- Covers the front and top of a site machine, and carries its lamps and a cable junction.
- Datum: centre plane, where the front and top planes of two frame hoops meet; x rearward, z up.
- The hoops' outer sides are at y = ±256. Their line runs up the front to z = -142, at 45° to x = 142, then level.
- Side covers, 1.9 mm thick, lie against the hoops up to z = -3; their upper edges need holding.
- Fixings: M12 lifting eyes from above at x = 255, y = ±215; M6 in front at z = -376, y = ±215.
- A hinged lid continues from x = 973. Its two hinges, at y = ±170, each take two M4 screws in the hood, 24 mm ahead of that line and 30 mm apart.
- A tie rod and an actuator stand out through the front, within 40 mm of centre and up to z = -175. The hood must come off with both in place.
- Two lamps need 76.5 mm holes; the junction and a blanking plug above it need 22.3 mm each.
- Rain and washing; 200 a year.

Front, slope and top share one width, so I cut them as one blank of 1.9 mm DC01 and fold it twice by 45°. Laser cutting makes all the openings with the outline and needs no press tool at this volume. The folded hood is painted white, since bare DC01 would rust in the rain.

Lips 20 mm deep fold down along both sides. They stiffen the edges and reach over the side covers' upper edges. They are folded first, while the blank is still flat, and are notched at the two corners so that the nose can fold afterwards.

The front slot is 90 mm wide, which leaves 5 mm beside the pins. It is open at the bottom, so the hood lifts away over the rod and actuator. It also runs 42 mm up the slope.

The lifting eyes pass through 13.5 mm holes into the frame, so the sheet is clamped but carries no crane load. Four small holes at the rear take clinch nuts for the lid's hinges.

The model, in CadQuery:

```python
"""Hood.

The origin is the corner where its own outer front and top faces meet, 1.9 ahead of the brief's datum and 1.9 above it.
NOSE_X, TOP_Z and the other places below count from the machine's origin, on the floor.
"""

import math
import cadquery as cq

T19 = 1.9
BEND = {T19: 2}
CLEAR = {6: 6.6, 12: 13.5}  # clearance holes
SIDES = (-1, 1)
HALF = 261
NOSE_X, SKIRT_Z, TOP_Z, CHAMFER = -275, 455, 893, 143
KNEE, CREST = (NOSE_X, TOP_Z - CHAMFER), (NOSE_X + CHAMFER, TOP_Z)
HOOD_LIP, SEAM = 20, 2
NOSE_SLOT_W, NOSE_SLOT_UP = 90, 42  # for tie rod and actuator; how far it runs up the chamfer
NOSE_SLOT_R = 35
NOSE_SCREW_Z = 515
LAMP_Y, LAMP_Z, LAMP_HOLE = 180, 662, 76.5
JUNCTION_UP, BLANK_UP, PANEL_HOLE = 110, 170, 22.3
EYE_X = -18
BOSS = 31.75
HINGE_X = 700
HINGE_Y = 170
HINGE_SCREW = (24, 15)
CLINCH = {4: (5.4, 7.9, 2)}  # clinch nuts: hole, body, height
FRAME_Y = 256
HOOP = 25.4
BOSS_Y = FRAME_Y - HOOP - BOSS / 2

line = [(NOSE_X, SKIRT_Z), KNEE, CREST, (HINGE_X - SEAM / 2, TOP_Z)]
view = cq.Plane((-NOSE_X, 0, -TOP_Z), (1, 0, 0), (0, -1, 0))
gap = 2.5
setback = BEND[T19] + T19
flat = HALF - setback


def lip(k, gap0, gap1):
    """A lip folded inward along one edge of the sheet, on the run from corner k to the next."""
    a, b = view.toWorldCoords(line[k]), view.toWorldCoords(line[k + 1])
    way = (b - a).normalized()
    return (
        cq.Workplane(cq.Plane(a + way * gap0, (0, 1, 0), way))
        .moveTo(flat - 1, 0)
        .lineTo(flat, 0)
        .tangentArcPoint((HALF, -setback), relative=False)
        .lineTo(HALF, -HOOD_LIP)
        .lineTo(HALF - T19, -HOOD_LIP)
        .lineTo(HALF - T19, -setback)
        .tangentArcPoint((flat, -T19), relative=False)
        .lineTo(flat - 1, -T19)
        .close()
        .extrude((b - a).Length - gap0 - gap1)
    )


lips = lip(0, 0, gap).union(lip(1, gap, gap)).union(lip(2, gap, 0))
for corner, turn in ((KNEE, -22.5), (CREST, -67.5)):  # mitres
    lips = lips.cut(
        cq.Workplane(view)
        .transformed(rotate=(0, 0, turn), offset=(corner[0], corner[1], 0))
        .center(HOOD_LIP, 0)
        .rect(2 * HOOD_LIP, 1.6)
        .extrude(HALF, both=True)
    )

# the bent sheet between the lips
shift = T19 * math.tan(math.radians(22.5))
inside = [
    (NOSE_X + T19, SKIRT_Z),
    (KNEE[0] + T19, KNEE[1] - shift),
    (CREST[0] + shift, CREST[1] - T19),
    (HINGE_X - SEAM / 2, TOP_Z - T19),
]
outer_bends, inner_bends = [
    cq.selectors.NearestToPointSelector(view.toWorldCoords(corners[1]).toTuple())
    + cq.selectors.NearestToPointSelector(view.toWorldCoords(corners[2]).toTuple())
    for corners in (line, inside)
]
sheet = (
    cq.Workplane(view)
    .polyline(line + inside[::-1])
    .close()
    .extrude(flat, both=True)
    .edges(outer_bends)
    .fillet(BEND[T19] + T19)
    .edges(inner_bends)
    .fillet(BEND[T19])
)
hood = sheet.union(lips).union(lips.mirror("XZ"))

# nose slot, up the front and on into the chamfer
hood = hood.cut(
    cq.Workplane("XY", origin=(0, 0, SKIRT_Z - TOP_Z))
    .rect(10, NOSE_SLOT_W)
    .extrude(5 - CHAMFER - (SKIRT_Z - TOP_Z))
)
chamfer = cq.Plane((0, 0, -CHAMFER), (1, 0, 1), (-1, 0, 1))
hood = hood.cut(
    cq.Workplane(chamfer)
    .moveTo(0, -NOSE_SLOT_W / 2)
    .lineTo(NOSE_SLOT_UP - NOSE_SLOT_R, -NOSE_SLOT_W / 2)
    .tangentArcPoint((NOSE_SLOT_UP, NOSE_SLOT_R - NOSE_SLOT_W / 2), relative=False)
    .lineTo(NOSE_SLOT_UP, NOSE_SLOT_W / 2 - NOSE_SLOT_R)
    .tangentArcPoint((NOSE_SLOT_UP - NOSE_SLOT_R, NOSE_SLOT_W / 2), relative=False)
    .lineTo(0, NOSE_SLOT_W / 2)
    .close()
    .extrude(5, both=True)
)
hood = hood.cut(
    cq.Workplane(chamfer)
    .pushPoints([(JUNCTION_UP, 0), (BLANK_UP, 0)])
    .circle(PANEL_HOLE / 2)
    .extrude(5, both=True)
)

# holes in the front: lamps and screws
front = [
    (LAMP_HOLE, [(s * LAMP_Y, LAMP_Z - TOP_Z) for s in SIDES]),
    (CLEAR[6], [(s * BOSS_Y, NOSE_SCREW_Z - TOP_Z) for s in SIDES]),
]
for d, places in front:
    hood = hood.cut(cq.Workplane("YZ").pushPoints(places).circle(d / 2).extrude(T19))

# holes in the top: lifting eyes and hinge screws
top = [
    (CLEAR[12], [(EYE_X - NOSE_X, s * BOSS_Y) for s in SIDES]),
    (
        CLINCH[4][0],
        [(HINGE_X - HINGE_SCREW[0] - NOSE_X, s * HINGE_Y + j * HINGE_SCREW[1]) for s in SIDES for j in SIDES],
    ),
]
for d, places in top:
    hood = hood.cut(cq.Workplane("XY").pushPoints(places).circle(d / 2).extrude(-T19))

result = hood
```
